A bogie on our rover swings about an M8 rod, and I want it to turn on a clean journal instead of the rod's thread. Please design that journal.

It sits on the rod and passes through a plastic fork with 12 mm holes, whose two outer seats are 44 mm apart. Washers with an 8.4 mm bore and 23 mm outside lie on those seats and are pulled together by M8 nuts. Between the cheeks run two acetal bushes with a 12 mm bore, which closes by about 0.07 mm when they are pressed in. The nuts must be tight while the bogie still swings freely.

The bogie brings up to 75 N and swings slowly, without grease, in dust and rain. 40 a year.

Tight nuts and a free joint mean that the clamping force has to go through this part. I make it 44 mm long, the distance between the seats, so the washers bear on its ends and the fork isn't squeezed onto the bogie.

It is stainless steel 303, which turns easily and won't rust into the bushes. The outside is 11.86 mm. The bushes close to about 11.93 mm, so some 0.07 mm of play is left for dry running. The bore is 8.2 mm, to slide over the rod.

That leaves a wall of 1.8 mm. After the 0.4 mm chamfers each end bears on its washer with about 41 mm², which takes 4.1 kN of clamp at 100 MPa. The chamfers also lead it through fork and bushes. Drilling and turning in one chucking keeps bore and outside concentric.

CAD program (build123d, mm):

```python
"""Sleeve."""

from build123d import *

FORK_SEAT_X = 22
SLEEVE_D, SLEEVE_PLAY, SLEEVE_BORE, SLEEVE_CHAMFER = 12, 0.14, 8.2, 0.4  # pressing the bushes in takes half the play
ON_FLOOR = (Align.CENTER, Align.CENTER, Align.MIN)

with BuildPart() as part:
    Cylinder((SLEEVE_D - SLEEVE_PLAY) / 2, 2 * FORK_SEAT_X, align=ON_FLOOR)
    chamfer(part.edges().filter_by(GeomType.CIRCLE), SLEEVE_CHAMFER)
    Cylinder(SLEEVE_BORE / 2, 2 * FORK_SEAT_X, align=ON_FLOOR, mode=Mode.SUBTRACT)

result = part.part
```
